Where the rod leaves an air cylinder, a removable part must guide it, wipe it and hold the rod seal in. Depths are from the head's front face.

- Head: a 19.05 mm counterbore 4.3 deep, an 11/16-24 thread to 18, then a 16.4 mm bore to 21.0. There a 14.3 mm seat begins, holding a seal 2.4 high in 2.8 of depth, open to the front.
- Rod: 9.5 mm, chromed. Its spanner flats begin 8.6 mm in front of the head and must stay reachable.
- Bush: 9.5 x 12.7 x 15.9 mm, pressed in, in line with the counterbore.
- Wiper: heel 12.7 across and 1.6 long, lip reaching 2.8 in all.
- Must come out with the rod in place, using a hollow 1/2 inch hexagon key.
- Seal load 135 N at proof pressure; tightening 8 N m.
- 1,000 a year, exposed to moist air.

Everything here shares one axis, so collar, thread, bush seat and wiper groove are turned in one chucking. Stainless 303 needs no plating, which would disturb the fits, and its exposed nose stands moist air.

The stack sets the length: 15.9 mm of bush, a 1.2 mm land, 2.8 mm of wiper, 1 mm for broaching chips and 3 mm of key socket, 23.9 mm in all. It stands 3.2 mm proud, clear of the flats, and its inner end stops 0.3 mm short of the seal's seat to back the seal.

A thread centres poorly, so a 19.02 mm collar does it in the counterbore and its shoulder takes the tightening. The thread has nearly eight turns. The weakest ring is its relief, 15.9 mm outside and 12.7 mm inside: 8 N m gives about 2.3 kN, or 32 MPa.

The socket's corners leave 2.1 mm of wall in the nose. An 11.4 mm mouth keeps the wiper's heel in its groove.

The part in build123d (millimetres):

```python
"""Rod gland. Carries bush and wiper; its inner end backs the rod seal.
Heights count from that end, 20.7 deep in the head, out toward the nose."""

from math import radians, tan
from build123d import *

INCH = 25.4
EDGE = 0.3  # broken edges and the mouths of holes
GLAND_THREAD = 17.46
LEAD_IN = 0.6
LEAD_ANGLE = 30
KEY_OVER, CHIP_ROOM = 0.1, 1  # by which a broach's pilot hole is wider and deeper
NOSE_HOLE = 3 / 4 * INCH
NOSE_D = NOSE_HOLE - 0.03  # the collar centres the gland in the head
GLAND_COLLAR_L, GLAND_TAIL_L = 7.5, 5.5
GLAND_NECK_D, GLAND_NECK_L = 15.9, 2  # thread relief
GLAND_CREST = GLAND_TAIL_L + (GLAND_THREAD - GLAND_NECK_D) / 2
GLAND_BORE, GLAND_LAND = 9.8, 1.2
BEARING_D = INCH / 2
BEARING_L = 15.9
WIPER_D, WIPER_H, WIPER_L, WIPER_MOUTH = 12.7, 1.6, 2.8, 11.4
GLAND_KEY_AF, GLAND_KEY_DEPTH = 12.8, 3  # socket for a 1/2 inch key
WIPER_AT = BEARING_L + GLAND_LAND
GLAND_L = WIPER_AT + WIPER_L + CHIP_ROOM + GLAND_KEY_DEPTH


def half_section(*corners, plane=Plane.XZ):
    """Half of a round piece's section, from (diameter, height) corners."""
    with BuildSketch(plane) as section:
        Polygon(*[(d / 2, z) for d, z in corners], align=None)
    return section.sketch


def band(inner, outer, start, width):
    """Section of a plain ring or of a groove."""
    return half_section((inner, start), (outer, start), (outer, start + width), (inner, start + width))


def countersunk(d):
    """Mouth of a hole, broken at 45 degrees."""
    return (d + 2 * EDGE, 0), (d, EDGE)


def lead_in(d, depth, length=LEAD_IN, angle=LEAD_ANGLE):
    """Cone that leads a seal into a bore."""
    return (d + 2 * length * tan(radians(angle)), depth), (d, depth + length)


def stepped_hole(mouth, way, *wall):
    """Cuts a hole into the piece in work, along way from mouth; wall lists (diameter, depth)."""
    across = Plane(mouth, z_dir=way).x_dir
    plane = Plane(mouth, x_dir=across, z_dir=across.cross(Vector(way)))
    floor = [(0, wall[-1][1])] if wall[-1][0] else []
    revolve(half_section((0, wall[0][1]), *wall, *floor, plane=plane), Axis(mouth, way), mode=Mode.SUBTRACT)


def rims(part, d, *heights):
    """The circular edges of one diameter at the given heights."""
    circles = part.edges().filter_by(GeomType.CIRCLE)
    return [e for e in circles if abs(2 * e.radius - d) < 1e-3 and any(abs(e.arc_center.Z - z) < 1e-3 for z in heights)]


def broached(z, way, across, depth):
    """Cuts a hexagon socket into the piece in work."""
    with BuildSketch(Plane.XY.offset(z)) as hexagon:
        RegularPolygon(across / 2, 6, major_radius=False)
    extrude(hexagon.sketch, amount=way * depth, mode=Mode.SUBTRACT)


collar, socket = GLAND_L - GLAND_COLLAR_L, GLAND_KEY_DEPTH + CHIP_ROOM
with BuildPart() as gland:
    revolve(half_section((GLAND_BORE, 0), (GLAND_NECK_D, 0), (GLAND_NECK_D, GLAND_TAIL_L), (GLAND_THREAD, GLAND_CREST), (GLAND_THREAD, collar),
                         (NOSE_D, collar), (NOSE_D, GLAND_L), (GLAND_BORE, GLAND_L)), Axis.Z)
    chamfer(rims(gland, GLAND_NECK_D, 0) + rims(gland, NOSE_D, GLAND_L), EDGE)
    # Thread relief
    revolve(band(GLAND_NECK_D, NOSE_D, collar - GLAND_NECK_L, GLAND_NECK_L), Axis.Z, mode=Mode.SUBTRACT)
    # Seat of the bush and groove of the wiper
    stepped_hole((0, 0, 0), (0, 0, 1), *countersunk(BEARING_D), (BEARING_D, BEARING_L))
    revolve(band(0, WIPER_D, WIPER_AT, WIPER_H), Axis.Z, mode=Mode.SUBTRACT)
    # Key socket, and under it the wiper's mouth
    stepped_hole((0, 0, GLAND_L), (0, 0, -1), *countersunk(GLAND_KEY_AF + KEY_OVER), (GLAND_KEY_AF + KEY_OVER, socket),
                 *lead_in(WIPER_MOUTH, socket, EDGE, 45), (WIPER_MOUTH, GLAND_L - WIPER_AT))
    broached(GLAND_L, -1, GLAND_KEY_AF, GLAND_KEY_DEPTH)

result = gland.part
```
